We need the chassis of a 1.05 kg indoor tracked rover, 50 a year. Datum: middle of its top face, x forward, y left, z up; the floor is at z -52.5 and 12 mm must stay clear.

- Outer side faces at y ±38.5.
- Two gearmotors inside, across the vehicle, fitted from below: 25 mm diameter, 64 long, boss 7 x 2.5, shaft 4 x 14.5, two M3 threads 17 apart on a level line. Shafts leave at z -23: left side x -54.7, right side x +54.7.
- Opposite each motor, an M4 idler axle at the same height. Its T-nut has a 10 x 5.8 nose and must slide 0.5 outward and 4.5 toward the middle.
- The hull on top takes M3 screws at (44, ±20) and (-44, ±26). Motor leads rise at x 21 through a grommet for an 18 mm hole.

An idler can pull 31 N along x, 31.5 mm outside the side face.

The motors and axles need two parallel side walls, the hull needs a flat top, and the motors come from below. That is an inverted channel. I laser-cut it from 2 mm 5052 sheet and fold both walls, so every hole is cut in the flat.

It is 136 x 77 x 37.5 mm, which leaves 15 mm to the floor. The idler's pull bends the wall at its slot: 31 × 31.5 / (31.4 × 2² / 6) = 47 MPa, against a yield of about 190.

A motor with its shaft is 78.5 mm long and the inside is 73 mm wide, so it cannot slide in along its axis. A 4.6 mm slit below each 7.3 mm pilot hole lets the shaft rise; the 7 mm boss then locates in the pilot.

The idler slots are 16 x 6.1 mm. They keep the T-nut from turning and give it 5 mm of travel. The deck has 4.2 mm holes for clinch nuts, because its underside is hard to reach once the motors are in.

CAD program (build123d, mm):

```python
"""Frame."""

from math import radians, sin
from build123d import *

M3_CLEAR = 3.4
LINK_PITCH, LINKS, TEETH = 8.1, 47, 20
GROUSER_H = 3.6
PITCH_R = LINK_PITCH / 2 / sin(radians(180 / TEETH))
WHEELBASE = (LINKS - TEETH) / 2 * LINK_PITCH
AXLE_Z = PITCH_R + GROUSER_H
T_NUT_NOSE = (10, 5.8, 1.2)
DECK_Z = 52.5
FRAME_L, FRAME_W, FRAME_H, FRAME_T, FRAME_BEND_R, FRAME_CORNER_R = 136, 77, 37.5, 2, 2, 7
DECK_SCREWS = [(x, side * y) for x, y in ((44, 20), (-44, 26)) for side in (1, -1)]  # the rear pair stands clear of the battery, which lies in the hull above
CLINCH_HOLE = 4.2
DECK_SLOT_XS, DECK_SLOT_L, DECK_SLOT_W = (-60, -52, 52, 60), 35, 4
GROMMET_X = 21
GROMMET_HOLE = 18
MOTOR_BOSS_HOLE = 7.3
MOTOR_HOLES = 17
SHAFT_WAY = 4.6  # the shaft rises through this slit, then the boss enters its pilot
TENSION_TRAVEL, TENSION_SLOT_W, TENSION_SLOT_R = 5, 6.1, 1  # the idler's slot takes up more than one link of track
TENSION_OUT = 0.5  # the slot's outer end stops the front idler before its track meets the hull, which widens over it at the front
TENSION_SLOT_L = T_NUT_NOSE[0] + TENSION_TRAVEL + TENSION_SLOT_R
TENSION_SLOT_X = WHEELBASE / 2 + TENSION_OUT - TENSION_TRAVEL / 2
SIDES = (1, -1)

with BuildPart() as frame:
    with BuildSketch(Plane.YZ):
        with Locations((0, -FRAME_H / 2)):
            Rectangle(FRAME_W, FRAME_H)
        fillet(vertices().group_by(Axis.Y)[-1], FRAME_BEND_R + FRAME_T)
        with Locations((0, -FRAME_T - FRAME_H)):
            RectangleRounded(FRAME_W - 2 * FRAME_T, 2 * FRAME_H, FRAME_BEND_R, mode=Mode.SUBTRACT)
    extrude(amount=FRAME_L / 2, both=True)
    fillet(edges().filter_by(Axis.Y).group_by(Axis.Z)[0], FRAME_CORNER_R)
    with BuildSketch():  # deck pattern
        with Locations(DECK_SCREWS):
            Circle(CLINCH_HOLE / 2)
        with Locations((GROMMET_X, 0)):
            Circle(GROMMET_HOLE / 2)
        with Locations([(x, 0) for x in DECK_SLOT_XS]):
            SlotOverall(DECK_SLOT_L, DECK_SLOT_W, rotation=90)
    extrude(amount=-FRAME_T, mode=Mode.SUBTRACT)
    for side in SIDES:  # a motor and an axle in each wall, diagonally opposite
        with BuildSketch(Plane((0, side * FRAME_W / 2, AXLE_Z - DECK_Z), x_dir=(-side, 0, 0), z_dir=(0, side, 0))):
            with Locations((WHEELBASE / 2, 0)):
                Circle(MOTOR_BOSS_HOLE / 2)
                Rectangle(SHAFT_WAY, FRAME_H, align=(Align.CENTER, Align.MAX))
                with GridLocations(MOTOR_HOLES, 0, 2, 1):
                    Circle(M3_CLEAR / 2)
            with Locations((-TENSION_SLOT_X, 0)):
                RectangleRounded(TENSION_SLOT_L, TENSION_SLOT_W, TENSION_SLOT_R)
        extrude(amount=-FRAME_T, mode=Mode.SUBTRACT)

result = frame.part
```
